A small robot arm stands on a welded, sloping pedestal on top of a cabinet. This piece is the pedestal's base.

Below it is a 10 mm steel top plate with four 11 mm holes in a 150 mm square; M10 x 20 screws come up from underneath. The middle of that square is the datum. The plate's edge is 125 mm away on the side the pedestal slopes down to.

Above, two upright plates, 10 mm thick, are welded on. They run along the slope from 97 mm behind the datum to 69 mm in front, with their outer faces 208 mm apart. A cross plate closes the rear. The sloping plate on top of them comes down in front to 5.8 mm above the base, right over the front pair of screws.

The arm brings about 300 N m of tilting moment, in any direction. 60 a year.

The screws come from below, so the base has to be the nut. I tap four M10 threads directly in a 12 mm S235 plate. The 20 mm screws pass 10 mm of top plate and reach 10 mm into the thread, ending 2 mm short of the upper face.

The worst direction is along the square's diagonal of 212 mm, where 300 N m pulls one screw with 300 / 0.212 = 1400 N, which is little for M10.

The plate is 210 x 220 mm. That leaves a ledge of 6 mm outside each upright and 8 mm behind them for the weld beads, and 20 mm to the top plate's edge. Corners are rounded to 6 mm.

It is laser cut and tumbled. The threads are cut after welding, which keeps spatter out of them. The tap follows the lasered holes, so the heat can still pull their square by some tenths; the 11 mm holes in the top plate leave each screw 0.5 mm to every side for that. I tap from below, with a short lead of at most 3 threads or 4.5 mm, as the sloping plate leaves only 5.8 mm over the front pair.

CAD program (CadQuery, mm):

```python
"""Wedge foot."""

import cadquery as cq

WEDGE_X = (290, 500)
WEDGE_WIDE = 220
WEDGE_PLATE = 12
WEDGE_SCREWS = (150, 150)


def make_wedge_foot():
    return (
        cq.Workplane("XY")
        .box(WEDGE_X[1] - WEDGE_X[0], WEDGE_WIDE, WEDGE_PLATE, centered=(True, True, False))
        .edges("|Z")
        .fillet(6)
        .faces(">Z")
        .workplane(origin=(0, 0, WEDGE_PLATE))
        .rarray(*WEDGE_SCREWS, 2, 2)
        .hole(10)
    )


result = make_wedge_foot()
```
